A data logger worn below the knee needs a cover that comes off for the battery and plugs. Ten are needed a year.

The box's rim is 74 mm wide and 70 high, with 3 mm corner radii and 2 mm walls. Take its middle as datum. M3 threaded inserts sit in the corners at ±32.5 and ±30.5 mm; the cap screws are 8 mm long and may enter the box by up to 7. Three cable slots are open at the rim and are closed by the cover. The largest, 46 mm long, is in the middle of the front wall.

A charging plug enters through that slot, 13 mm below the middle. Its grip is 11 mm wide and needs 0.6 mm of room above the rim, over the outer 2.5 mm.

The wearer may knock the cover on a door frame: 100 N, 4.5 mm inside the front edge, at mid-height.

The knock lands where the front wall is cut away, so the cover has to act as a beam over 46 mm. Simply supported, that is 100 × 46 / 4 = 1,150 N mm. So near the free edge, only a strip of about 18 mm carries it: the 4.5 mm in front of the load and some 0.3 of the span behind it. With 2.6 mm of thickness under the grooves, that strip sees 1,150 × 6 / (18 × 2.6²) = 57 MPa. Printed PETG bears about 45 MPa, so the cover as drawn is too weak for the knock, by about a quarter.

Before it is made, the plate must become 4 mm thick, with counterbores 2.4 mm deep so that the screws reach as far into the box as now. The strip then sees 1,150 × 6 / (18 × 3.6²) = 30 MPa. Printed layers vary, so I would still test one.

The plate is 3 mm thick and covers the rim exactly, which closes all three cable slots. It is printed flat in PETG, outer face up and without supports. Diagonal grooves 0.4 mm deep leave ribs on that face.

The four screw heads sit in counterbores 1.4 mm deep, with 1.6 mm of plastic under them. The screws then reach 6.4 mm into the box, within the 7 allowed. A notch 11.5 mm wide, 3 long and 0.8 deep in the underside makes room for the charging plug's grip.

The model, in FreeCAD:

```python
"""Logger lid."""

import FreeCAD as App
import Part
from FreeCAD import Vector

CLEARANCE = {2: 2.4, 3: 3.4, 4: 4.5}
BOX_W = 74
BOX_H = 70
BOX_R = 3
LID_T, LID_SCREW_IN, LID_SINK_D, LID_SINK = 3, 4.5, 6.2, 1.4
LID_SCREWS = (BOX_W - 2 * LID_SCREW_IN, BOX_H - 2 * LID_SCREW_IN)
RIB_PITCH, RIB_GAP, RIB_DEPTH, RIB_ANGLE = 3, 1.2, 0.4, -60
USB_Y, USB_NOTCH = -13, (6, 11.5, 0.8)  # room under the lid for a micro-USB B plug's grip


def grid(width, height):
    return [(x * width / 2, y * height / 2) for y in (1, -1) for x in (-1, 1)]


def rounded_plate(width, height, radius, thickness, z=0):
    plate = Part.makeBox(width, height, thickness, Vector(-width / 2, -height / 2, z))
    corners = [e for e in plate.Edges if e.BoundBox.ZLength > thickness / 2]
    return plate.makeFillet(radius, corners)


lid = rounded_plate(BOX_W, BOX_H, BOX_R, LID_T)

# the diagonal ribs
rib_z = LID_T - RIB_DEPTH
gaps = []
for i in range(29):
    y = (i - 14) * RIB_PITCH
    gap = Part.makeBox(2 * BOX_W, RIB_GAP, RIB_DEPTH, Vector(-BOX_W, y - RIB_GAP / 2, rib_z))
    gaps.append(gap.rotated(Vector(0, 0, 0), Vector(0, 0, 1), RIB_ANGLE))
ribbed = rounded_plate(BOX_W - 2, BOX_H - 2, BOX_R - 1, RIB_DEPTH, rib_z)
for x, y in grid(*LID_SCREWS):
    ribbed = ribbed.cut(Part.makeCylinder(LID_SCREW_IN, RIB_DEPTH + 2, Vector(x, y, rib_z - 1)))
lid = lid.cut(ribbed.common(Part.makeCompound(gaps)))

for x, y in grid(*LID_SCREWS):
    lid = lid.cut(Part.makeCylinder(CLEARANCE[3] / 2, LID_T + 2, Vector(x, y, -1)))
    lid = lid.cut(Part.makeCylinder(LID_SINK_D / 2, LID_SINK + 1, Vector(x, y, LID_T - LID_SINK)))

notch_corner = Vector(BOX_W / 2 - USB_NOTCH[0] / 2, USB_Y - USB_NOTCH[1] / 2, 0)
lid = lid.cut(Part.makeBox(*USB_NOTCH, notch_corner))

result = lid.removeSplitter()
Part.show(result)
```
